Dust that slips round the filter of a robot vacuum reaches its fan. This seal closes the joint between the filter's frame and the ledge it stands on in the dust bin.

All outlines are rounded rectangles about one centre. The ledge is flat from 92.8 x 72.8 outward to 100.4 x 80.4. The frame's lower edge, 1 mm above it, runs from 96.8 x 76.8 to 99.6 x 79.6, with outer corners of about 8 mm radius. A washable foam sheet of 96.4 x 76.4 lies loose inside the frame, level with that edge, and must not drop out when the filter is lifted. The fan draws air up through the filter with a suction of 1,300 Pa, ribs under the bin's latched cover, which is larger than the filter, hold the frame down only lightly, and the yearly number is 100,000.

The ring is cut from closed-cell EPDM sponge with an adhesive back, and stays on the frame when the filter comes out. Closed cells stop the air, and a steel-rule die cuts the ring in one stroke.

The sheet is 1.5 mm thick and is squeezed to the 1 mm gap, by a third. At about 12 kPa the frame's edge then needs roughly 1.3 x 340 mm x 0.012 = 5 N, which a light hold-down can give. Suction also lifts a clogged filter, with up to 98 x 78 mm x 0.0013 = 10 N, but it draws the larger cover down onto the frame with more than that, so the seal stays squeezed.

Outside, the ring measures 99.4 x 79.4, just within the frame, so it doesn't catch on the bin. It is 3.2 mm wide, more than the edge needs. The inner 1.7 mm reaches under the loose foam sheet and holds it in; the sheet can still be tucked out past the soft lip for washing. Bare adhesive on the lip would face the sheet and stick to it, so a polyester film 0.05 mm thick covers it there. The film, 96.8 x 76.8 with corners of 6.4 mm radius, like the frame's inside, is laid on the adhesive first; the die then cuts the opening through both. It reaches 0.2 mm past the foam sheet all round, and leaves the adhesive bare on the outer 1.3 mm, which sticks to the frame's edge. The opening, 93 x 73, stays on the ledge.

CAD program (CadQuery, mm):

```python
"""Filter seal. The outlines' common centre lies at x = 0, y = 8; z runs up from the face that lies on the ledge."""

import cadquery as cq

PLAY = 0.2
BIN_WALL = 1.6
BIN_X = 48.0
BIN_Y = (-30.0, 46.0)
BIN_CORNER = 6.0
BIN_LEDGE = 4.0
SEAL_T = 1.5
SEAL_W = 3.2


def bin_tub(thickness, grow=0.0):
    return (
        cq.Workplane("XY", origin=(0, (BIN_Y[0] + BIN_Y[1]) / 2, 0))
        .rect(2 * (BIN_X + grow), BIN_Y[1] - BIN_Y[0] + 2 * grow)
        .extrude(thickness)
        .edges("|Z")
        .fillet(BIN_CORNER + grow)
    )


FILTER_OUT = BIN_LEDGE - BIN_WALL - 0.5
outer = bin_tub(SEAL_T, FILTER_OUT - PLAY)
hole = bin_tub(SEAL_T, FILTER_OUT - PLAY - SEAL_W)

# The upper face is adhesive. A polyester film, 0.05 thick and 96.8 x 76.8 outside, covers it on the inner lip; neither is drawn
result = outer.cut(hole)
```
